A two-part clamp closes round a robot's upper arm, a painted tube 68 mm across, as an anchor for hoses and for a tether that holds the 17.5 kg arm; design the half that swings. From the tube's axis, in the plane where the halves meet, the hinge pin lies 44 mm to one side. The pin is 4 mm thick, 16 mm long and fixed in the other half, whose fork leaves a 7.2 mm gap. On the opposite side, 43 mm out, an M5 screw comes through the other half and reaches 7 mm past the meeting plane. The other half is 16 mm wide and stops 1 mm short of that plane. The clamp must go on with the arm assembled. At rest the tether pulls with 172 N; 300 a year.

At 300 a year I mill this half from 6061-T6 flat bar: one profile 16 mm wide, then the hinge end thinned from both sides to a 7 mm tongue, which leaves 0.1 mm each side in the fork. The pin hole is 4.1 mm, so this half turns freely on a pin that the other one grips.

The half ring is 4 mm thick. The slimmest place is the neck between ring and hinge pin, about 5.6 x 7 mm, which the pin bends with a lever of 5.6 mm. Even if it took the whole 172 N, it would see under 30 MPa, and 6061-T6 yields at about 276; the shock of a fall needs a pull test. It stops 1 mm short of the meeting plane like its partner, and the 2 mm between them lets the screw draw the clamp tight. The lug is 8 mm thick and tapped M5, so the screw holds in 6 mm of thread and no loose nut can be dropped. The screw must be tightened to 1 N m only: it then pulls with about 1 kN, which puts some 160 MPa into the neck. Screw and pin together press each half on the tube with about 2 kN, and at a friction of 0.15 the two halves hold about 600 N along it. The 4 N m or more that is usual for an M5 would bend the neck. Radii of 3.2 mm blend ring into lug and hinge, and the part is anodised.

The part in CadQuery (millimetres):

```python
"""Hose clamp tongue."""

import math
import cadquery as cq

UPPER_OD = 68
BAND_CLAMP_W = 16
BAND_CLAMP_OD = 76
BAND_HINGE, BAND_KNUCKLE, BAND_PIN, BAND_TONGUE = 44, 11, 4, 7
BAND_SCREW_AT, BAND_LUG, BAND_GAP = 43, (48.5, 8), 2
BAND_BLEND = 3.2


def band_clamp_body():
    """Half a ring on the -y side, with a knuckle at +x and a screw lug at -x."""
    outer, inner, knuckle = BAND_CLAMP_OD / 2, UPPER_OD / 2, BAND_KNUCKLE / 2
    top = -BAND_GAP / 2
    lug_bottom = top - BAND_LUG[1]
    inner_x = math.sqrt(inner**2 - top**2)

    # corners to blend
    lug_root = (-math.sqrt(outer**2 - lug_bottom**2), lug_bottom)
    knuckle_root = (math.sqrt(outer**2 - knuckle**2), -knuckle)
    knuckle_top = (BAND_HINGE - math.sqrt(knuckle**2 - top**2), top)

    body = (
        cq.Workplane("XY")
        .moveTo(-inner_x, top)
        .lineTo(-BAND_LUG[0], top)
        .lineTo(-BAND_LUG[0], lug_bottom)
        .lineTo(*lug_root)
        .threePointArc((0, -outer), knuckle_root)
        .lineTo(BAND_HINGE, -knuckle)
        .threePointArc((BAND_HINGE + knuckle, 0), knuckle_top)
        .lineTo(inner_x, top)
        .threePointArc((0, -inner), (-inner_x, top))
        .close()
        .extrude(BAND_CLAMP_W / 2, both=True)
    )
    corners = (lug_root, knuckle_root, knuckle_top)
    return (
        body.edges("|Z")
        .filter(lambda e: any(math.hypot(e.Center().x - x, e.Center().y - y) < 0.01 for x, y in corners))
        .fillet(BAND_BLEND)
    )


BAND_FORK_X = BAND_HINGE - BAND_KNUCKLE / 2 - 1  # root of fork and tongue

half = band_clamp_body()
for side in (-1, 1):
    half = half.cut(
        cq.Workplane("XY")
        .box(20, 40, BAND_CLAMP_W, centered=(False, True, True))
        .translate((BAND_FORK_X, 0, side * (BAND_TONGUE + BAND_CLAMP_W) / 2))
    )

pin_hole = (
    cq.Workplane("XY")
    .center(BAND_HINGE, 0)
    .circle((BAND_PIN + 0.1) / 2)
    .extrude(BAND_CLAMP_W, both=True)
)
screw_hole = (
    cq.Workplane("XZ")
    .center(-BAND_SCREW_AT, 0)
    .circle(2.5)
    .extrude(BAND_CLAMP_OD, both=True)
)

result = half.cut(pin_hole).cut(screw_hole)
```
